The gripper of a small robot sits to one side of the tool axis, and something must tie it to the spacer on that axis. The datum is the axis and the spacer's front plane.

- Spacer: Ø63, with four M4 threads on Ø50, at 0°, 90°, 180° and 270°
- Gripper: its front lies in the same plane. It reaches from 58 to 128 mm to the left and 30.5 mm back. Its left end is 54 mm wide and has two M5 threads, 40 apart, 21.5 mm behind the plane. There are no threads in its front. The edge between its front and its left end has a 3 mm chamfer.
- Workpieces pass in front: only 5 mm are free there, screw heads included
- Load: 50 N in any direction, 63.5 mm ahead of the plane and 18 mm left of the axis
- 700 a year, used indoors beside people

The gripper's only mounting threads are in its far end, so a flat strap isn't enough. The plate runs across spacer and gripper, and a leg folds back over the end to take the two M5 screws.

It is 3 mm stainless 304, laser cut and bent once with a 3 mm inside radius. The radius may be no larger than the gripper's 3 mm chamfer: at 4 mm the chamfer's edges would foul the bend by 0.12 mm, and the plate wouldn't lie flat. The M4 screws are countersunk: Ø9.1 at 90° goes 2.3 mm deep, so nothing stands in front of the sheet.

The worst load pushes backward and to the right, because it pulls the gripper off the plate and only the leg holds it. The bend is 111.5 mm to the left of the load and 66.5 mm behind it, so the lever is up to 130 mm: 50 x 130 = 6,500 N mm at the bend. The section there is 54 x 3 mm and gives 6,500 / 81 = 80 MPa. Across the M5 holes only 43 mm are left and the lever is 140 mm: at most 7,000 / 64.5 = 109 MPa, about half of the 210 MPa at which 304 yields. That leaves room for jolts.

The outline follows its neighbours: round at 31.5 mm about the axis, then tapering from 63 to 54 mm at the gripper's end. The leg's corners are rounded to 5 mm. The laser leaves the cut edges sharp, which won't do beside people, so the blank is deburred and its edges are rounded to 0.5 mm all round, on both faces, before it is bent. The model leaves this rounding out.

The part in CadQuery (millimetres):

```python
"""Face plate. The tool axis is z, which points forward, and the gripper lies toward -x. The spacer's front plane is at z = 41.5."""

import cadquery as cq

TOOL_SCREW_R = 25
CORNER_R = 5
SPACER_TOP = 41.5
FACE_T, FACE_HALF, FACE_END_HALF, FACE_TAPER, FACE_LEG, FACE_BEND_R, FACE_HOLE_X, FACE_HOLE_D, COUNTERSINK_D = 3, 31.5, 27, (-115, -95), 11, 3, -57, 9, 9.1  # the bend's radius is no larger than the gripper's chamfer
BODY_X = (-128, -58)
BODY_SCREW = (20, 20)
CLEARANCE = {2: 2.4, 2.5: 2.9, 3: 3.4, 4: 4.5, 5: 5.5, 6: 6.6}

FACE_TOP, FACE_X = SPACER_TOP + FACE_T, BODY_X[0] - FACE_T


def face_plate_shape(end):
    """Seen from the front, out to x = end."""
    return (
        cq.Workplane("XY")
        .moveTo(0, FACE_HALF)
        .lineTo(FACE_TAPER[1], FACE_HALF)
        .lineTo(FACE_TAPER[0], FACE_END_HALF)
        .lineTo(end, FACE_END_HALF)
        .lineTo(end, -FACE_END_HALF)
        .lineTo(FACE_TAPER[0], -FACE_END_HALF)
        .lineTo(FACE_TAPER[1], -FACE_HALF)
        .lineTo(0, -FACE_HALF)
        .threePointArc((FACE_HALF, 0), (0, FACE_HALF))
        .close()
    )


outer_r = FACE_BEND_R + FACE_T
part = (
    cq.Workplane("XZ")
    .moveTo(FACE_HALF + 1, FACE_TOP)
    .lineTo(FACE_X + outer_r, FACE_TOP)
    .tangentArcPoint((-outer_r, -outer_r))
    .lineTo(FACE_X, FACE_LEG)
    .lineTo(FACE_X + FACE_T, FACE_LEG)
    .lineTo(FACE_X + FACE_T, FACE_TOP - outer_r)
    .tangentArcPoint((FACE_BEND_R, FACE_BEND_R))
    .lineTo(FACE_HALF + 1, SPACER_TOP)
    .close()
    .extrude(FACE_HALF + 1, both=True)
)
part = part.intersect(face_plate_shape(FACE_X - 1).extrude(FACE_TOP + 1))
part = part.edges("|X").edges("<Z").fillet(CORNER_R)  # the cut edges are also rounded to 0.5 all round, which isn't drawn

front = cq.Workplane("XY", origin=(0, 0, FACE_TOP))
part = (
    part.copyWorkplane(front)
    .polarArray(TOOL_SCREW_R, 0, 360, 4)
    .cskHole(CLEARANCE[4], COUNTERSINK_D, 90)
)
part = part.copyWorkplane(front).pushPoints([(FACE_HOLE_X, 0)]).hole(FACE_HOLE_D)

body_screws = (
    cq.Workplane("YZ", origin=(FACE_X, 0, BODY_SCREW[1]))
    .pushPoints([(-BODY_SCREW[0], 0), (BODY_SCREW[0], 0)])
    .circle(CLEARANCE[5] / 2)
    .extrude(FACE_T)
)
part = part.cut(body_screws)

result = part
```
